Forty-two magnets, in a ring 27 mm long, 148.9 mm across the outside and 330 g in mass, turn round a drone motor's stator and need a part that holds them and closes their magnetic circuit. Measured from the motor's underside, the magnets stand from 5 to 32; above, an aluminium rotor hub offers a spigot of 148.92 mm from 39 to 43 with a shoulder 154 mm across, and takes three radial 2.5 mm pins at 41, at equal angles. Nothing may reach down to 0, where the fixed mount lies. Peak torque is 40 N m and top speed 2,000 rpm, in rain and spray, for 20,000 motors a year.

Magnetism, not strength, sets the wall. A pole is π × 149 / 42 = 11.1 mm wide, and half its flux turns round through the ring. With about 0.7 T across the gap, a 2.5 mm wall carries 0.7 × 5.6 / 2.5 = 1.6 T, near the most that mild steel takes well. The magnets' pull at 2,000 rpm adds only about 2.5 MPa.

The bore of 149 mm suits both magnets and spigot, with room for glue. At 154 mm outside the ring is flush with the hub's shoulder. It is 42 mm high and stops 1 mm above the mount. A chamfer at the top of the bore leads the spigot in.

Three radial holes take the pins. If the glue let go, each pin would bear 40 / 0.0745 / 3 = 179 N, or 36 MPa. The ring is turned from tube, which wastes little steel, and painted against rust, but not in the bore: paint 0.05 mm thick would fill the 0.04 mm round the spigot, and the glue needs bare steel. What the magnets and spigot leave bare there is varnished after gluing.

The part in FreeCAD (millimetres):

```python
"""Rotor ring. z = 0 is its lower end, 1 mm above the motor's underside."""

from math import cos, radians, sin

import FreeCAD as App
import Part
from FreeCAD import Vector

MOTOR_D = 154
RING_BORE, RING_Z, RING_H = 149, 1, 42
RING_PIN_D, RING_PIN_L, RING_PIN_Z = 2.5, 6, 41


def polar(r, angle, z=0):
    return Vector(r * cos(radians(angle)), r * sin(radians(angle)), z)


def turn(*corners):
    """Revolves a profile of (radius, distance along the axis)."""
    points = [Vector(u, 0, v) for u, v in corners]
    face = Part.Face(Part.makePolygon(points + points[:1]))
    return face.revolve(Vector(0, 0, 0), Vector(0, 0, 1), 360)


r, bore = MOTOR_D / 2, RING_BORE / 2
ring = turn((bore, 0), (r, 0), (r, RING_H - 0.3), (r - 0.3, RING_H), (bore + 0.6, RING_H), (bore, RING_H - 0.6))

# Pin holes, drilled inwards through the wall
pin_holes = [
    Part.makeCylinder(RING_PIN_D / 2, RING_PIN_L + 2, polar(r + 0.5, angle, RING_PIN_Z - RING_Z), polar(-1, angle))
    for angle in (22.5, 142.5, 262.5)
]

result = ring.cut(pin_holes)
Part.show(result)
```
